A removable cover is needed over the battery bay of an indoor drive base.

- Datum: the base's middle, on top of its deck; x forward.
- Opening in the deck: x from -238 to 204, 179 mm wide, corners rounded to 8 mm.
- Threads in the deck: M4 at x = -246, -110 and 212, y = ±82. The pair at -110 sits on small ears that reach into the opening.
- Mounting rails on both sides: inner faces 190 mm apart, tops 17 mm above the deck. They stay in place when the cover comes off, and modules lie across them, so nothing may reach above their tops.
- A soft gasket, 1 mm thick, goes between cover and deck.
- Protection against dripping water; no load except a hand.
- 300 a year.

The rails leave 190 mm, and the opening takes 179 of it, so there is little to land on at the sides. I make the cover 189 mm wide: it laps the deck by 5 mm along each side and keeps 0.5 mm to each rail. At the ends there is room, so the lap is 16 mm there and holds four of the six screws.

It is a flat 2 mm sheet of 5052, laser-cut, with brushed edges and powder coat. Folded edges would stiffen it, but would foul either the rails or the opening. At 474 × 189 mm it weighs about 0.54 kg with its two glued angles, light enough to lift out with one hand.

With the gasket under it the cover's top stands about 3 mm above the deck. Even with button-head screws it stays some 12 mm below the rails' tops, and the angles on it end 4 mm below them, so modules pass over it.

The sheet alone would miss two things. Along each side 322 mm lie between the screws at x = -110 and 212, and so thin a sheet does not press the gasket down midway: a bow of a few tenths of a millimetre, usual in sheet, lets drips through to the battery. And once unscrewed it gives the fingers no hold, with 0.5 mm beside it and ends only 3 mm high. So an aluminium angle of 10 × 10 × 2 mm runs along each side, glued on top after coating with the sheet clamped flat until the glue has set, or the bow stays in. It reaches from x = -95 to 200 and from 76 to 86 mm off the middle, with the upright leg inward.

The two make the sheet some 14 times as stiff lengthwise, or 64 N m² for each side. I ask the gasket's designer for soft closed-cell sponge, which gives by 0.15 mm under about 0.015 MPa. On the 5 mm lap that is a bed of 0.015 × 5 / 0.15 = 0.5 N/mm per mm of length. A beam this stiff on such a bed, 322 mm long and pressed down by 0.15 mm at its ends, still squeezes it by 0.06 mm midway. Of a 0.3 mm bow, 0.3 / 14 = 0.02 mm springs back, so 0.04 mm is left. Solid rubber is many times stiffer and would lift the side off midway.

The angles are also the grip. Between each upright leg and its rail 17 mm are free, so finger and thumb take hold of one leg and tilt the cover out.

The part in CadQuery (millimetres):

```python
"""Hatch. z = 0 is its underside, which lies on the gasket, not on the deck."""

import cadquery as cq

SIDES = (1, -1)  # left, right
CLEAR = {3: 3.4, 4: 4.5, 5: 5.5, 6: 6.6, 8: 9}  # clearance holes by thread
SKIN = 2
HATCH_X, HATCH_HALF, HATCH_LAP, HATCH_END = (-238, 204), 89.5, 5, 16
HATCH_EAR_X, HATCH_SCREW_Y, HATCH_CORNER = -110, 82, 8
ANGLE_X, ANGLE_Y, ANGLE, ANGLE_T = (-95, 200), 76, 10, 2  # stiffen the sides and give a grip; glued on after coating, drawn as one with the sheet

HATCH_HOLES = [
    (x, s * HATCH_SCREW_Y)
    for s in SIDES
    for x in (HATCH_X[0] - HATCH_END / 2, HATCH_EAR_X, HATCH_X[1] + HATCH_END / 2)
]

hatch = (
    cq.Workplane("XY")
    .moveTo(sum(HATCH_X) / 2, 0)
    .rect(HATCH_X[1] - HATCH_X[0] + 2 * HATCH_END, 2 * (HATCH_HALF + HATCH_LAP))
    .extrude(SKIN)
    .edges("|Z")
    .fillet(HATCH_CORNER)
    .faces(">Z")
    .workplane(origin=(0, 0, 0))
    .pushPoints(HATCH_HOLES)
    .hole(CLEAR[4])
)

# the angles: glued legs outward, their upright legs inward
angle = (
    cq.Workplane("YZ", origin=(ANGLE_X[0], ANGLE_Y, SKIN))
    .polyline([
        (0, 0),
        (ANGLE, 0),
        (ANGLE, ANGLE_T),
        (ANGLE_T, ANGLE_T),
        (ANGLE_T, ANGLE),
        (0, ANGLE),
    ])
    .close()
    .extrude(ANGLE_X[1] - ANGLE_X[0])
)

result = hatch.union(angle).union(angle.mirror("XZ"))
```
